An actuator pulls a machine's arm down onto an adjustable stop, which sets the arm's working height. This piece holds the stop screw on a post.

Sideways positions are from the post's left face:
- The post is a 40 mm square tube with 1.5 mm walls and 3 mm corner radii. The piece sits on its front face.
- The M8 stop screw points forward, with its axis at 50.5 mm, beside the post. Its lock nut, 13 mm across flats, lies behind the piece.
- The screw is pushed straight back with 1,800 N each time the arm comes down.
- At the piece's height the next plate to the right is at 94.5 mm. Sauce hoses of 7 mm rise between, the nearest with its side at 65 mm.
- A 10 mm water hose rises in front of the post, from 23.5 to 33.5 mm, and leaves 15.5 mm to the post's front face.
- Dry, inside a cover, near steam.
- One a machine, 200 a year.

The push lands outside the post, so the piece works as a lever over the post's right edge. The flat of the tube's front face ends at 37 mm and the screw is 13.5 mm beyond. At 1,800 N that bends the lug with 24 N m and pulls its left end off the post with 24.3 / 0.034 = 715 N, which the weld holds.

The lug therefore runs across the whole flat, from 3 to 62.5 mm, and bears close to both side walls; the thin front wall alone would dent. It is 32 mm high and 12 mm thick, which gives 24,300 / 768 = 32 MPa. The same 12 mm holds one and a half diameters of M8 thread.

The lock nut clears the post's side by 3 mm. The lug ends 2.5 mm short of the nearest sauce hose and stays 3.5 mm behind the water hose. A hose may lean on it, so its edges are brushed free of burr. The blank is laser-cut from 304 plate, tapped, and welded to the stainless post.

CAD program (build123d, mm):

```python
"""Arm stop lug. Welded across the post's front, so that it bears close to both side walls; the actuator draws the arm onto its screw, and stops at its current limit.

Drawn in its place in the machine: x runs to the right from 1.5 left of the post's left face, y back, with the post's front face at 838.5, and z up."""

import math
from build123d import *

X = Vector(1, 0, 0)
Y = Vector(0, 1, 0)


def about(centre, size):
    return centre - size / 2, centre + size / 2


DEPTH = 880
T = 1.5
BEARING_T = 12
TUBE = 40
TUBE_WALL = 1.5
Y_BACK = DEPTH - T
LIFT_Z = 1425
ARM_STOP = (52, LIFT_Z - 55)
Y_ARM_STOP = Y_BACK - TUBE - BEARING_T


def front(y):
    return Plane(origin=(0, y, 0), x_dir=X, z_dir=-Y)


def facing(plane, edges):
    face = Face(Wire(edges))
    return plane * (face if face.normal_at().Z > 0 else -face)


def outline(plane, points):
    """A sketch through corners (u, v), or (u, v, radius)."""
    corners, spans, edges = [Vector(*p[:2]) for p in points], [], []
    for k, (p, c) in enumerate(zip(points, corners)):
        if len(p) < 3 or not p[2]:
            spans.append((c, None, c))
            continue
        a, b = (corners[k - 1] - c).normalized(), (corners[(k + 1) % len(points)] - c).normalized()
        half = math.acos(a.dot(b)) / 2
        spans.append((c + a * (p[2] / math.tan(half)), c + (a + b).normalized() * (p[2] / math.sin(half) - p[2]), c + b * (p[2] / math.tan(half))))
    for (start, middle, end), following in zip(spans, spans[1:] + spans[:1]):
        if middle is not None:
            edges.append(Edge.make_three_point_arc(start, middle, end))
        if (following[0] - end).length > 1e-6:
            edges.append(Edge.make_line(end, following[0]))
    return facing(plane, edges)


def rect(us, vs, r=0):
    return [(us[0], vs[0], r), (us[1], vs[0], r), (us[1], vs[1], r), (us[0], vs[1], r)]


def circles(plane, points, d):
    return [plane * Face(Wire([Edge.make_circle(d / 2, Plane(origin=(*p, 0)))])) for p in points]


def cut(sketch, reach):
    """Cuts a sketch so far to both sides of its plane."""
    extrude(sketch, amount=reach, both=True, mode=Mode.SUBTRACT)


with BuildPart() as p:
    extrude(outline(front(Y_ARM_STOP + BEARING_T), rect((T + 2 * TUBE_WALL, ARM_STOP[0] + 12), about(ARM_STOP[1], 32), 1)), amount=BEARING_T)
    cut(circles(front(Y_ARM_STOP), [ARM_STOP], 8), BEARING_T + 1)

result = p.part
```
